Two joints of a seed drill have a loose part that must stay centred on a fixed 11.9 mm pin between two plates. In the first, a lift rod's end, a 22 mm round with flats 20 mm apart, sits between arms whose inner faces are 54.2 mm apart. In the second, a press wheel with a hub 60 mm long and 22 mm across turns between blades 94 mm apart. Something has to fill the gap on each side, and one part for both places is wanted: eight a year. Side pushes stay below 100 N, in wet soil and dust.

The gaps come out almost equal: (54.2 − 20) / 2 = 17.1 mm at the lift rod, and (94 − 60) / 2 = 17.0 mm at the wheel. One sleeve 16.8 mm long therefore suits both. It leaves 0.3 mm a side at the rod and 0.2 mm at the wheel, so neither is pinched.

The bore is 12.2 mm, which slides over the pin without reaming. The outside is 18 mm. Between the chamfers that gives a ring 1.9 mm wide to bear against, and it stays inside the wheel's 22 mm hub. At 100 N the pressure on the hub is 100 / 90 = 1.1 MPa. The rod's flats are only 2 × √(11² − 10²) = 9.2 mm wide, so there the ring bears on just two patches, one on each side of the pin's hole along the rod, 37.5 mm² together: 100 / 37.5 = 2.7 MPa. Aluminium is ample for both and doesn't rust onto the pin. The sleeve is faced and drilled from bright 6061 bar, with small chamfers at both ends.

CAD program (build123d, mm):

```python
"""Pin spacer."""

import math
from functools import cache
from build123d import *

LEAD_IN = 0.5
PIN_DIA = 12
PIN_SPACER_L = 16.8


def outline(corners):
    """A face through corners (x, y) or (x, y, radius)."""
    ends = []
    for before, corner, after in zip([corners[-1], *corners], corners, [*corners[1:], corners[0]]):
        at = Vector(*corner[:2])
        u, v = (Vector(*before[:2]) - at).normalized(), (Vector(*after[:2]) - at).normalized()
        radius, half = corner[2] if len(corner) > 2 else 0, math.radians(u.get_angle(v)) / 2
        ends.append((at + u * (radius / math.tan(half)), at + (u + v).normalized() * (radius / math.sin(half) - radius), at + v * (radius / math.tan(half))) if radius else (at,))
    edges = []
    for here, there in zip(ends, [*ends[1:], ends[0]]):
        if len(here) == 3:
            edges.append(Edge.make_three_point_arc(*here))
        if (here[-1] - there[0]).length > 1e-6:
            edges.append(Edge.make_line(here[-1], there[0]))
    return Face(Wire(edges))


def turned(profile, mode=Mode.ADD, angle=360):
    """Revolves (radius, z) corners about z."""
    revolve(Plane.XZ * outline(profile), Axis.Z, angle, mode=mode)


def stepped(steps, bore=0, edge=LEAD_IN):
    """Profile of a shaft or sleeve from steps (diameter, z from, z to), with chamfered ends; it starts and ends in the bore."""
    side = [(dia / 2, z) for dia, *zs in steps for z in zs]
    (r0, z0), (r1, z1) = side[0], side[-1]
    return [(bore / 2, z0), (r0 - edge, z0), (r0, z0 + edge), *side[1:-1], (r1, z1 - edge), (r1 - edge, z1), (bore / 2, z1)]


def mouths(bore, *ends, edge=LEAD_IN):
    """Chamfers a bore at its ends, each (z, the way out)."""
    for z, way in ends:
        turned([(0, z), (bore / 2 + edge, z), (bore / 2, z - way * edge), (0, z - way * edge)], Mode.SUBTRACT)


def sleeve(dia, bore, length):
    with BuildPart() as piece:
        turned(stepped([(dia, 0, length)], bore))
        mouths(bore, (0, -1), (length, 1))
    return piece.part


@cache
def make_pin_spacer():
    return sleeve(18, PIN_DIA + 0.2, PIN_SPACER_L)


result = make_pin_spacer()
```
